- Lifts one corner of an 18.4 g quadcopter; turns anticlockwise seen from above.
- Datum: the motor's front face on the shaft axis, z up; mm.
- Shaft: 0.8 diameter, top at z 4.8, with a 0.1 chamfer. The motor's nose is 2.2 across, up to z 0.4.
- Motor housing: top at z 1.1, with a 3.45 hole round the shaft.
- Body cover: up to z 1.1 under the disc, from 10 radius outward.
- Next shaft: 37 away, with a propeller of the same size.
- Height available: up to z 7.4.
- Thrust: 4.6 g in hover; 8 g wanted at 42,000 rpm from 0.3 mN m. Top speed 48,000 rpm.
- Users replace it with their fingers, and it hits furniture.
- 400,000 a year.

Blades that strike furniture should bend and recover, so the material is PP, injection moulded and parted along the blade edges.

Two blades make a 32 mm disc, which leaves about 5 mm to the next one. They are pitched 13° at 10 mm radius and 10° at 13.5 mm, cambered, and 0.8 mm thick over most of their length, with edges of about 0.4 mm, so that they fill. The thrust is still to be measured. The blades sit high on the hub and pass about 1 mm over the body cover.

The hub is 2.7 mm across, so it turns freely in the housing's hole. Its bore grips only over the top 1.8 mm, at 0.75 mm; below that it is 0.82 mm and guides the shaft. The grip is short so that a thumb can press it on; the force is to be tested. The grip is held to ±0.03 mm, which makes every hub 0.02 to 0.08 mm tight on a 0.8 mm shaft.

CAD program (build123d, mm):

```python
"""Propeller B. The hub's foot lies on z = 0, which is 0.8 above the motor's front face."""

from functools import cache
from build123d import *

HUB_D = 2.7
HUB_H = 4.1
HUB_DOME = 0.8
HUB_BORE_D, HUB_GRIP_L, HUB_GUIDE_D, HUB_LEAD = 0.75, 1.8, 0.82, 0.2  # only the top of the bore grips, so that a thumb presses it on
BLADE_R = 16
BLADE_TRAILING = [(0.6, -0.6), (2.5, -1.35), (6, -2.25), (10, -2.75), (13, -2.75), (15.2, -2.45)]  # radius, across
BLADE_TIP = [(15.8, -2.15), (BLADE_R, -1.3), (15.7, 0.1), (15, 1.3), (14, 2.15), (12.6, 2.5)]
BLADE_LEADING = [(10, 2.5), (6, 2.15), (2.5, 1.55), (0.6, 1.05)]
BLADE_SECTIONS = [
    (0.5, (-0.8, 1.2), (1.3, 3.1), 1.1, 0.05),
    (2.5, (-1.6, 1.35), (1.8, 2.95), 0.9, 0.15),
    (6, (-2.5, 1.35), (2.4, 2.95), 0.8, 0.3),
    (10, (-3.0, 1.5), (2.8, 2.85), 0.8, 0.35),
    (13.5, (-3.0, 1.8), (2.8, 2.85), 0.8, 0.3),
    (16.4, (-2.9, 2.1), (2.6, 2.9), 0.4, 0.2),
]
BLADE_LAND = 0.3  # blades and their edges are as thin as the melt fills
BOTTOM = (Align.CENTER, Align.CENTER, Align.MIN)


def blade_line(section, side=0):
    """Points from the trailing to the leading edge: on the upper face (1), the lower (-1) or midway (0)."""
    x, (y0, z0), (y1, z1), thickness, camber = section
    points = []
    for share, fullness in ((0, 0), (0.15, 0.55), (0.35, 0.9), (0.6, 1), (0.85, 0.75), (1, 0)):
        z = z0 + (z1 - z0) * share + camber * fullness + side * (BLADE_LAND + (thickness - BLADE_LAND) * fullness) / 2
        points.append((y0 + (y1 - y0) * share, z))
    return points


@cache
def make_propeller_b():
    """Turns anticlockwise, seen from above."""
    with BuildPart() as blade:
        for section in BLADE_SECTIONS:
            with BuildSketch(Plane.YZ.offset(section[0])):
                with BuildLine():
                    upper, lower = blade_line(section, 1), blade_line(section, -1)
                    Spline(*lower)
                    Line(lower[-1], upper[-1])
                    Spline(*upper[::-1])
                    Line(upper[0], lower[0])
                make_face()
        loft()
        with BuildSketch():
            with BuildLine():
                Spline(*BLADE_TRAILING, *BLADE_TIP, *BLADE_LEADING)
                Line(BLADE_LEADING[-1], BLADE_TRAILING[0])
            make_face()
        extrude(amount=HUB_H, dir=(0, 0, 1), mode=Mode.INTERSECT)
    with BuildPart() as propeller:
        Cylinder(HUB_D / 2, HUB_H, align=BOTTOM, rotation=(0, 0, 90))
        fillet(propeller.edges().group_by(Axis.Z)[-1], HUB_DOME)
        with PolarLocations(0, 2):
            add(blade.part)
        Cylinder(HUB_BORE_D / 2, HUB_H, align=BOTTOM, mode=Mode.SUBTRACT)
        with BuildSketch(Plane.XZ):
            guide_r, grip_z = HUB_GUIDE_D / 2, HUB_H - HUB_GRIP_L
            Polygon((0, 0), (guide_r + HUB_LEAD, 0), (guide_r, 1.5 * HUB_LEAD), (guide_r, grip_z - HUB_LEAD), (HUB_BORE_D / 2, grip_z), (0, grip_z), align=None)
        revolve(axis=Axis.Z, mode=Mode.SUBTRACT)
    return propeller.part


result = make_propeller_b()
```
